Each jaw of a small gripper swings on a hardened pin that turns in the two steel cheeks of a fork. This part is the bearing in one cheek.
- Pin: 4 mm across, hardened and ground. Its end stops 0.1 mm inside the cheek's outer face.
- Cheek: 5.5 mm thick, bore 5.5 H7, counterbore 6.6 mm across and 1 mm deep on the outside. The jaw runs close along the inner face, so nothing may stand out there.
- Load: 1,115 N at the worst, about 190 N in normal work.
- Motion: 22° to and fro, 10 million times.
- Greased once, with dust and oil about.
- It is fitted from outside and must end at the right depth without measuring.
- 4,000 a year, four in each gripper.

The peak load gives 1,115 / (4 × 5.0) = 56 MPa on a short swing, where a grease film hardly builds up. Against a hardened pin that calls for an equally hard bore. I choose 100Cr6, turned from bar, hardened right through and ground inside and out.

A collar 6.3 mm across and 1 mm thick meets the counterbore's floor and sets the depth. The length of 5.4 mm then leaves the inner end 0.1 mm below the cheek's face, clear of the jaw.

The outside is 5.53 mm, a press fit of 0.03 mm. Pressing closes the bore, so it is ground to 4.04 mm and ends near 4.02 mm, a close running fit. The wall is about 0.75 mm thick, well backed by the cheek. Small chamfers on the outer end of the bore and on the leading edge guide the pin and the pressing.

The model, in build123d:

```python
"""Pivot bush. Its bore closes by half of its play when it is pressed in, up to its collar. Origin: the outer face."""

from build123d import *

SLIP = 0.04
BUSH_PRESS = 0.03
PIVOT_D = 4
COLLAR_D = 6.3
BUSH_D = 5.5
BUSH_L = 5.4
COLLAR_L = 1
BUSH_EDGE = 0.2
BELOW = (Align.CENTER, Align.CENTER, Align.MAX)


def facing(way, points):
    """Places on a face that looks along way."""
    return [Plane(origin=p, z_dir=way) for p in points]


def drilled(d, depth, mouth=0):
    """A hole down from each current place, countersunk to mouth."""
    Cylinder(d / 2, depth, align=BELOW, mode=Mode.SUBTRACT)
    if mouth:
        Cone(d / 2, mouth / 2, (mouth - d) / 2, align=BELOW, mode=Mode.SUBTRACT)


def outline(corners, plane=Plane.XY):
    """A face from its corners (u, v), or (u, v, radius) where they are rounded."""
    with BuildSketch(plane) as sketch:
        Polygon(*[c[:2] for c in corners], align=None)
        for u, v, radius in (c for c in corners if len(c) == 3):
            fillet(sketch.vertices().sort_by_distance((u, v, 0))[0], radius)
    return sketch.sketch


def turned(profile, mode=Mode.ADD):
    """A solid of revolution about X from its outline (x, diameter)."""
    ends = [(profile[-1][0], 0), (profile[0][0], 0)]
    revolve(outline([(x, d / 2) for x, d in profile] + ends), Axis.X, mode=mode)


BUSH_FIT = BUSH_D + BUSH_PRESS
BUSH_OUTLINE = [(-BUSH_L, BUSH_FIT - 2 * BUSH_EDGE), (BUSH_EDGE - BUSH_L, BUSH_FIT), (-COLLAR_L, BUSH_FIT), (-COLLAR_L, COLLAR_D), (0, COLLAR_D)]

hole = PIVOT_D + SLIP
with BuildPart() as bush:
    turned(BUSH_OUTLINE)
    with Locations(*facing((1, 0, 0), [(0, 0, 0)])):
        drilled(hole, BUSH_L, hole + 2 * BUSH_EDGE)

result = bush.part
```
